A camera drone's two legs swing on this part, which lies crosswise in two fixed supports whose outer faces are 80 mm apart. Outside each support a leg turns on it in a bronze bush that reaches from 40.2 to 49.5 mm from the middle; all bores will be reamed to suit, up to 6 mm. In a drifting landing the drive link loads one leg with 670 N in a plane 12.6 mm outside its support, the part must not work its way out, it is used outdoors, and we make 60 aircraft a year.

The overhang sets the diameter. If the leg gets no help from the other side, the moment at the support is 670 x 12.6 = 8.4 N m. A 4.96 mm pin then sees about 705 MPa. A 4 mm pin would see over 1,300 MPa, with nothing in hand even in hardened steel.

So I take 5 mm nominal in 420 stainless steel, which can be hardened for both strength and wear and suits outdoor use. It is sawn from round bar, chamfered and grooved at both ends, hardened and ground without centres. At 4.96 mm it has 0.04 mm of play in 5 mm bores.

It is 105.6 mm long. Grooves 3.2 mm in diameter and 0.65 mm wide start 49.8 mm from the middle, just outside the bushes, and take standard spring clips. They weaken the pin only beyond the loaded length.

The model, in build123d:

```python
"""Hinge axle."""

from build123d import *

LEAD_IN = 0.3
CLIP_GROOVE_D = 3.2
GROOVE_W = 0.65
HOLDER_T = 8
HOLDER_X = 41.5
AXLE_D = 5
AXLE_PLAY = 0.04
AXLE_END = 3


def half_section(*points):
    """A turned outline from (radius, height) points."""
    with BuildSketch(Plane.XZ) as outline:
        Polygon(*points, align=None)
    return outline.sketch


AXLE_GROOVE = HOLDER_X + HOLDER_T + 0.3  # the bushes locate the holders; the clips only keep the axle in

r, end = (AXLE_D - AXLE_PLAY) / 2, AXLE_GROOVE + AXLE_END
with BuildPart() as axle:
    revolve(half_section((0, 0), (r, 0), (r, AXLE_GROOVE), (CLIP_GROOVE_D / 2, AXLE_GROOVE), (CLIP_GROOVE_D / 2, AXLE_GROOVE + GROOVE_W), (r, AXLE_GROOVE + GROOVE_W),
                         (r, end - LEAD_IN), (r - LEAD_IN, end), (0, end)), Axis.Z)
    mirror(about=Plane.XY)

result = axle.part
```
